- When fuses are drawn from an oil-filled transformer, oil drips from the mouths of their holders. This part catches it before it reaches the switch handles and cable connectors below.
- Datum: the tank wall's outer face, in the middle of the row of three holders, at the height where their axes cross the wall.
- Drips fall up to 95 mm out from the wall and up to 165 mm to each side. Some oil also runs down the wall.
- Above: the ridge that carries the holders ends 105 mm below the datum.
- Below: a rib runs across the tank wall under the whole row. It stands 60 mm out, and its top is 152 mm below the datum. The switch handles sweep up to 190 mm below the datum.
- Load: the caught oil only. It is wiped out by hand.
- Inside a ventilated outdoor cabinet, −25 to 40 °C.
- 300 a year.

The tray is a shallow pan folded from 2 mm DC01, a sheet that bends and welds easily. The blank is laser-cut, and the four corners are seal-welded after folding, since an open corner would let the oil through.

It is 400 mm long and 140 mm deep. That puts its walls more than 30 mm beyond the outermost drips at the ends and more than 40 mm beyond them in front. The back is welded to the tank, so oil running down there passes over its edge into the tray.

The walls are 25 mm high. With its floor 140 mm below the datum, the tray keeps 10 mm under the ridge, 12 mm over the rib and 50 mm over the handles.

Inside it measures 396 × 136 × 23 mm, about 1.2 litres. There is no drain hole, because the connectors stand right below.

The model, in FreeCAD:

```python
"""Drip tray. Its corners are seal-welded.

It is drawn upside down, with its walls toward -Z. The origin is the middle of the floor's outer face;
on the tank this point lies 140 below the brief's datum and 70 out from the wall.
"""

import FreeCAD as App
import Part
from FreeCAD import Vector

SHEET = 2
POCKET_L = 400


def about(size, middle=0):
    return middle - size / 2, middle + size / 2


def block(xs, ys, zs):
    return Part.makeBox(*[abs(b - a) for a, b in (xs, ys, zs)], Vector(min(xs), min(ys), min(zs)))


def rounded(size, length, bottom, top, radius):
    """A block that lies along Y, with its two long top edges rounded."""
    body = block(about(size), about(length), (bottom, top))
    edges = [e for e in body.Edges
             if abs(e.CenterOfMass.z - top) < 1e-6 and abs(abs(e.CenterOfMass.x) - size / 2) < 1e-6]
    return body.makeFillet(radius, edges)


def folded(size, length, depth, t=SHEET):
    """A sheet along Y with both sides bent down. The inside radius is t."""
    outside = rounded(size, length, -depth, 0, 2 * t)
    inside = rounded(size - 2 * t, length, -depth, -t, t)
    return outside.cut(inside)


w = POCKET_L
h = 140
depth = 25

bend = 2 * SHEET
parts = [
    folded(w, h - 2 * bend, depth),
    folded(h, w - 2 * bend, depth).rotated(Vector(0, 0, 0), Vector(0, 0, 1), 90),
]
for s in (-1, 1):
    parts.append(block((s * w / 2, s * (w / 2 - SHEET)), about(h), (-depth, -bend)))
    parts.append(block(about(w - bend - 0.6), (s * h / 2, s * (h / 2 - SHEET)), (-depth, -bend)))

result = parts[0].multiFuse(parts[1:]).removeSplitter()
Part.show(result)
```
